- Closes the right-hand cheek of a humanoid robot's knee; each of the two legs has one.
- Measured from the knee axis, with y back and z up, the cheek is a flat metal face at x = −29.
- It has two M3 threads, at y = −20, z = 14 and at y = 16, z = 12.
- The knee's 16 mm pin ends flush with the cheek and must be hidden.
- On one leg a cable of 4 mm crosses the axis here. Its outer side lies 5.2 mm off the cheek, and it must not be pinched as the knee bends.
- The cap carries no load but knocks and hands.
- 600 a year.

The cable sets the height. The cap is a plate 2.5 mm thick whose inner face stands 6.5 mm off the cheek, which leaves 1.3 mm over the cable. Both legs use the same piece, though only one has the cable there.

A full rim down to the cheek would block the cable's way in and out. Two posts carry the plate instead, one on each thread. They are 10 mm thick, and pockets from outside sink the screw heads, with 2.5 mm of plastic left under each.

The outline is about 62 mm deep and 65 mm high, enough to cover the pin's end. Its lower corners have a radius of 16 mm, its upper ones 4 mm, and the outer edge is rounded by 1.5 mm for hands.

Plate, posts and pockets all draw along the knee axis, so a plain two-part mould forms it in PC-ABS.

The part in CadQuery (millimetres):

```python
"""Right knee cap."""

import math
import cadquery as cq

WALL = 2.5
DRAFT = 1.5
KNEE_CHEEK = 29
KNEE_CAP_BOLTS = [(-20, 14), (16, 12)]


def slope(length, angle=DRAFT):
    return length * math.tan(math.radians(angle))


def turned(*points):
    """A round tool along x, through points (x, radius)."""
    outline = [(points[0][0], 0), *points, (points[-1][0], 0)]
    return cq.Workplane("XY").polyline(outline).close().revolve(360, (0, 0, 0), (1, 0, 0))


def well(x, top, d=10):
    """A post that stands on a face at x, and the pocket in it for the screw."""
    post = turned((x, d / 2), (top, d / 2 + slope(top - x, 0.7)))
    mouth, seat = x - 1, x + WALL
    pocket = turned((mouth, 3.3 / 2), (seat, 3.4 / 2), (seat, 6.6 / 2), (seat + 20, 6.6 / 2 + slope(20, 0.7)))
    return post, pocket


def make_left_knee_cap():
    """The dark cheek at each side of the knee; the shin's cable crosses the axis under the outer one."""
    rim = KNEE_CHEEK + 6.5
    outline = (
        cq.Sketch()
        .polygon([(-40, 19), (-12, -33), (20, -33), (24, 33), (-40, 19)])
        .vertices("<Y")
        .fillet(16)
        .reset()
        .vertices("<X or >X")
        .fillet(4)
        .reset()
    )
    cap = (
        cq.Workplane("YZ", origin=(rim - 0.5, 0, 0))
        .placeSketch(outline)
        .extrude(0.5 + WALL, taper=DRAFT)
        .faces(">X")
        .edges()
        .fillet(1.5)
    )
    cap = cap.cut(cq.Workplane("YZ", origin=(rim - 2, 0, 0)).rect(200, 200).extrude(2))

    # its posts stand out past its rim
    post, pocket = well(KNEE_CHEEK, rim + 1)
    for y, z in KNEE_CAP_BOLTS:
        cap = cap.union(post.translate((0, y, z)))
    for y, z in KNEE_CAP_BOLTS:
        cap = cap.cut(pocket.translate((0, y, z)))
    return cap


result = make_left_knee_cap().mirror("YZ")
```
